Design the support for a small vertical countershaft in a robot's arm. It hangs through an opening in a cast deck and carries two belt wheels below. Datum: the shaft's axis and the deck's top, x toward the lift motor.

- Bearings: two, 10 x 22 x 6 mm.
- Deck: opening 76 mm wide at the shaft, running on along x both ways; M4 threads at x 16.4, y ±40 and x −22.6, y ±38. The deck ends at y ±45.5 and ±44.4 beside them.
- Belt pulls: 300 N toward −x at 18.5 mm below the deck, 84 N toward +x at 33.5 mm below.
- The shaft must shift 2 mm each way along x to tighten the belts.
- The upper belt wheel's flange ends 8.8 mm below the deck.
- Another belt passes on both sides, 17 mm from the axis, from 6.5 mm above the deck.
- The lift motor's pulley, 36 mm across, turns at x 42 just above the deck and may shift 2 mm nearer.

1,000 a year.

Both belts pull below the deck, so the shaft overhangs and the bearings should sit low and well apart. A 28 mm hub runs from 7.5 mm below the deck to 12 mm above it. That puts the bearings' middles 13.5 mm apart, the lower one 14 mm from the stronger pull. The lower bearing then carries about 350 N and the upper 130 N. The hub passes between the runs of the neighbouring belt with 3 mm on each side.

A 5 mm plate, 53 x 90 mm overall, spans the opening. Its four slots give the 2 mm of travel each way. The edge toward the lift motor is hollowed to 16 mm from the axis, because a straight edge would run into that pulley when they are shifted toward each other.

The part is milled from a 6061 block. Both bearings share one through bore, so they are in line; it is 0.02 mm under size for a light press. Two circlip grooves, 23 mm across, give the shoulders that a through bore lacks.

The part in build123d (millimetres):

```python
"""Carrier."""

import math
from collections import namedtuple
from build123d import *

def both_sides(*places):
    return [(x, side * y) for x, y in places for side in (1, -1)]


def pitch_radius(belt, teeth):
    return teeth * belt.form.pitch / (2 * math.pi)


def centres(belt):
    """The distance between the axes at which an endless belt lies tight."""
    big, small, span = pitch_radius(belt, belt.big), pitch_radius(belt, belt.small), belt.length / 2
    for _ in range(30):
        lean = math.asin((big - small) / span)
        span = (belt.length - math.pi * (big + small) - 2 * lean * (big - small)) / (2 * math.cos(lean))
    return span


OUTER_LINK = 250
LEAD_IN = 0.5
CLEAR = {3: 3.4, 4: 4.5, 5: 5.5, 6: 6.6, 8: 9}
QUILL_X = -OUTER_LINK
Form = namedtuple("Form", "name pitch land back root tip height")
AT3 = Form("AT3", 3, 0.2, 0.6, 2.5, 1.5, 1.1)
Belt = namedtuple("Belt", "form length width big small z")
ROLL_BELT = Belt(AT3, 300, 16, 66, 20, 268.5)
COUNTER_X = QUILL_X + centres(ROLL_BELT)
SLOT_TRAVEL = 4
CARRIER_SCREWS, CARRIER_T, CARRIER_HUB, CARRIER_HUB_Z = both_sides((-151, 40), (-190, 38)), 5, 28, (-7.5, 12)
BEARING_D = 22
BEARING_W = 6


def section(*corners):
    """Half of a turned section, from (radius, height) corners."""
    return Face(Wire.make_polygon([(r, 0, z) for r, z in corners]))


def ring_section(bore, outside, z0, z1, edge=0):
    a, b = bore / 2, outside / 2
    if not edge:
        return section((a, z0), (b, z0), (b, z1), (a, z1))
    inner = [(a + edge, z1), (a, z1 - edge), (a, z0 + edge), (a + edge, z0)] if bore else [(0, z1), (0, z0)]
    return section((b - edge, z0), (b, z0 + edge), (b, z1 - edge), (b - edge, z1), *inner)


def sink(tool, places, z, way, plane=Plane.XY):
    """Takes the tool away at each place on the level z; way is -1 down into the plane, 1 up."""
    turn = Rot(180, 0, 0) if way > 0 else Location()
    add([tool.moved(plane.location * Pos(x, y, z) * turn) for x, y in places], mode=Mode.SUBTRACT)


def bore(places, d, z0, z1, lead=0, plane=Plane.XY):
    """Plain holes from z0 to z1, with a lead-in at z0."""
    r, depth = d / 2, abs(z1 - z0)
    mouth = [(r + lead, 0), (r, -lead)] if lead else [(r, 0)]
    sink(Solid.revolve(section((0, 0), *mouth, (r, -depth), (0, -depth)), 360, Axis.Z), places, z0, z1 - z0, plane)


def slots(places):
    with Locations(*places):
        SlotCenterToCenter(SLOT_TRAVEL, CLEAR[4], mode=Mode.SUBTRACT)


CARRIER_SLOTS = [(x - COUNTER_X, y) for x, y in CARRIER_SCREWS]
BEARING_SEAT = BEARING_D - 0.02  # N7 seat for bearing 6900
CIRCLIP_GROOVE_D = 23
CLIP_GROOVE_W = 1.1
CIRCLIP_GROOVES = [CARRIER_HUB_Z[0] + BEARING_W, CARRIER_HUB_Z[1] - BEARING_W - CLIP_GROOVE_W]


def carrier_outline():
    """Hollowed at the rear, to pass the lift motor's pulley."""
    (near, y), (far, y_far), waist = CARRIER_SLOTS[0], CARRIER_SLOTS[-2], CARRIER_HUB / 2 + 2
    half = [(far - 7, y_far + 5), (near + 7, y + 5), (near + 7, y - 10), (waist, 14)]
    with BuildSketch(mode=Mode.PRIVATE) as outline:
        Polygon(*[(x, -y) for x, y in half], *half[::-1], align=None)
        fillet(outline.vertices(), 6.5)
    return outline.sketch


with BuildPart() as carrier:
    with BuildSketch():
        add(carrier_outline())
        slots(CARRIER_SLOTS)
    extrude(amount=CARRIER_T)
    revolve(ring_section(0, CARRIER_HUB, *CARRIER_HUB_Z), Axis.Z)
    for z in CARRIER_HUB_Z:
        bore([(0, 0)], BEARING_SEAT, z, 0, LEAD_IN)
    for z in CIRCLIP_GROOVES:
        bore([(0, 0)], CIRCLIP_GROOVE_D, z, z + CLIP_GROOVE_W)

result = carrier.part
```
